At one end of a robot's mop unit, this part holds the motor that reaches into the roller, and closes the end of the hood above it. Measured from the motor's axis, 20 mm above the floor, its neighbours are the motor's M12 x 1 neck with two upright flats 10.5 mm apart; the hood's M3 threads, 24 mm ahead and 9 mm up, and 36.5 mm behind and 9.4 mm up; and two 5 mm water tubes, 21.6 mm behind and 5 mm down, and 32 mm behind and 1.5 mm down. The hood's arch has a radius of 22.5 mm. The mop unit swings up by 6.5 degrees about a pivot 90 mm ahead and 16 mm up. Over it lies the robot's base plate, its underside 28 mm up, with a window that reaches from 21 mm ahead to 21 mm behind. The motor's torque peaks at 1.5 N m. It is always wet, and must pass over 10 mm edges. 1,000 a year.

A flat plate is enough, so I cut it by laser from 3 mm 304 stainless, which needs no coating in dirty water.

The neck's hole is 12.2 mm across with flats 10.7 mm apart. The flats take the torque and the nut only clamps. At 1.5 N m their corners, 5.8 mm apart, press with 1.5/0.0058 = 260 N, little for 3 mm of steel.

The outline follows what lies behind it: up to 25 mm above the axis to cover the arch, then stepping down to the rear, where a swinging unit rises most. The lower edge is 9.5 mm below the axis, so 10.5 mm above the floor.

The front tube's hole leaves only 2 mm of metal to that edge, and the rear screw's hole about as little at the top. A laser doesn't press on the sheet and leaves such bridges whole, so these holes are cut with the outline; a punch would bulge them. The tubes fit with 0.1 mm of play and are bonded. A laser can miss a hole's size by as much, so a 5.1 mm reamer is run through their two holes after cutting.

The model, in CadQuery:

```python
"""Drive plate. x runs to the robot's rear, y up from the floor, and z away from the hood; the motor's axis is at x = 80, y = 20."""

import math
import cadquery as cq

SHEET_T = 3


def polar(r, angle):
    return r * math.cos(math.radians(angle)), r * math.sin(math.radians(angle))


def polar_from(centre, r, angle):
    return tuple(c + d for c, d in zip(centre, polar(r, angle)))


ROLLER_Y = 80
ROLLER_D = 40
ROLLER_Z = ROLLER_D / 2
HOOD_REAR = 120
HOOD_TOP = 32.5
HOOD_LOW = 10.5
HOOD_PORTS = [(56, 29), (116.5, 29.4)]
NECK_THREAD = 12
NECK_AF = 10.5
SPRAY_D = 5
SPRAY_Y, SPRAY_Z = polar_from((ROLLER_Y, ROLLER_Z), (ROLLER_D + SPRAY_D) / 2 - 0.3, -13)  # the front tube: it wets the roller, and presses into its nap
TROUGH_Y = 112
PICKUP_Z = 18.5

ROLLER_AXIS = (ROLLER_Y, ROLLER_Z)
TUBE_HOLE = SPRAY_D + 0.1
END_OUTLINE = [(48, HOOD_LOW), (48, 34), (62, 39), (70, 45), (90, 45), (100, 34.5), (HOOD_REAR, HOOD_TOP), (131, 24), (131, HOOD_LOW)]  # lifted, its tail stays under the base plate


def end_plate():
    return (
        cq.Workplane("XY")
        .polyline(END_OUTLINE)
        .close()
        .extrude(SHEET_T)
        .edges("|Z")
        .fillet(2)
        .pushPoints(HOOD_PORTS)
        .circle(3.4 / 2)
        .cutThruAll()
    )


def flatted(d, flats, at):
    flat_sides = cq.Workplane("XY").center(*at).rect(flats, d + 1).extrude(SHEET_T)
    return cq.Workplane("XY").center(*at).circle(d / 2).extrude(SHEET_T).intersect(flat_sides)


result = (
    end_plate()
    .cut(flatted(NECK_THREAD + 0.2, NECK_AF + 0.2, ROLLER_AXIS))  # the flats take the motor's torque
    .pushPoints([(SPRAY_Y, SPRAY_Z), (TROUGH_Y, PICKUP_Z)])
    .circle(TUBE_HOLE / 2)
    .cutThruAll()
)
```
